This is the top of a 900 x 900 mm welding machine cabinet, indoors, under a 2 mm mat; 120 a year, at most 16 kg each. From its centre (x right, y rear) it lies on 41 mm tubes along all edges and at y -150 and 60, with M5 tabs below at (0, ±300; ±390.7) and (±390.7; -40, 270). From above it takes M5 screws of a stiff guide base (x -202, -88; y -305, -35, 235), a rail riser (x 159; y -342, -162, 18, 198), hood brackets (±390; -200, 340) and a sill (0, ±330; 428), M4 screws of a cable chain (251; 93, 107), 32 mm cable bushings at (±388, 165), (388, -312), (260, 175) and (-40, 350), and 420 N of moving load.

Guide base, riser, brackets, sill and chain are screwed on from the top, so the plate itself must hold the threads. 6.35 mm has room for almost eight turns of an M5 thread, and no nuts are needed below. In aluminium 5052 the plate weighs 900 x 900 x 6.35 mm x 2.68 g/cm³ = 13.8 kg; steel of that thickness would weigh 40 kg.

The outline and the five cable holes are laser-cut, and the edges are then broken from both faces. The screw holes are drilled afterwards, because threads and countersinks need a true bore. The ten screws into the tabs are countersunk, so that the mat lies flat over them. The corners have a 2 mm radius.

The plate alone would sag about 0.7 mm under 420 N over the widest clear span of 328 mm (taking a strip 300 mm wide). It relies on the guide base for stiffness along the travel.

The part in FreeCAD (millimetres):

```python
"""Deck."""

import FreeCAD as App
import Part
from FreeCAD import Vector

CLEAR = {3: 3.4, 4: 4.5, 5: 5.5, 6: 6.6, 8: 9}
SIDES = (-1, 1)
SIZE = 900
HALF = SIZE / 2
TUBE, TUBE_R = 41.275, 2
DECK_T = 6.35
SPAN = SIZE - 2 * TUBE
LUG_HOLE = 18
LUG_AT = SPAN / 2 - LUG_HOLE
DECK_LUG_X = (-300, 0, 300)
DECK_LUG_Y = (-40, 270)
DECK_SCREWS = [(x, s * LUG_AT) for x in DECK_LUG_X for s in SIDES] + [(s * LUG_AT, y) for y in DECK_LUG_Y for s in SIDES]
WAY_D = 32  # bushed cable holes in the deck
WAYS = {"beam": (388, 165), "guard": (-388, 165), "console": (388, -312), "table": (260, 175), "motor": (-40, 350)}
PROFILE = 40
INNER = HALF - PROFILE
BRACKET_HOLE = 20
BRACKET_Y = (-200, 340)
SILL_SCREWS = [(x, HALF - 22) for x in (-330, 0, 330)]
X_LENGTH, Y_LENGTH = 768, 707  # far end to motor face
MOUNT_Y = 57
MOUNT_X = {X_LENGTH: (55, 352, 649), Y_LENGTH: (55, 325, 595)}
Y_MODULE_X, Y_MODULE_FRONT = -145, -360
RISER_X = 159
RISER_FRONT = -392
RISER_L = 640
RISER_SCREWS = (-270, -90, 90, 270)  # from its middle
Y_CHAIN_PITCH, Y_CHAIN_LOWER, Y_CHAIN_HOLE = 24, 11, -9
Y_CHAIN_X, Y_CHAIN_Y = 260, -195
CHAIN_HOLES = (24, 38)


def drill(shape, points, d, depth):
    """Holes down into the top face, at z = 0."""
    return shape.cut([Part.makeCylinder(d / 2, depth, Vector(x, y, -depth)) for x, y in points])


def sink(shape, points, d, wide):
    depth = (wide - d) / 2
    return shape.cut([Part.makeCone(d / 2, wide / 2, depth, Vector(x, y, -depth)) for x, y in points])


def countersink(shape, points, m, through):
    shape = drill(shape, points, CLEAR[m], through)
    return sink(shape, points, CLEAR[m], 2.24 * m)


def mount_holes(length):
    return [(x, s * MOUNT_Y) for x in MOUNT_X[length] for s in SIDES]


deck = Part.makeBox(SIZE, SIZE, DECK_T, Vector(-HALF, -HALF, -DECK_T))
deck = deck.makeFillet(TUBE_R, [e for e in deck.Edges if e.BoundBox.ZLength > DECK_T / 2])
deck = countersink(deck, DECK_SCREWS, 5, DECK_T)
deck = drill(deck, WAYS.values(), WAY_D, DECK_T)
module = [(Y_MODULE_X - y, Y_MODULE_FRONT + x) for x, y in mount_holes(Y_LENGTH)]
riser = [(RISER_X, RISER_FRONT + RISER_L / 2 + y) for y in RISER_SCREWS]
brackets = [(s * (INNER - BRACKET_HOLE), y) for s in SIDES for y in BRACKET_Y]
deck = drill(deck, module + riser + brackets + SILL_SCREWS, 5, DECK_T)
deck = drill(deck, [(Y_CHAIN_X + Y_CHAIN_HOLE, Y_CHAIN_Y + Y_CHAIN_LOWER * Y_CHAIN_PITCH + k) for k in CHAIN_HOLES], 4, DECK_T)

result = deck
Part.show(result)
```
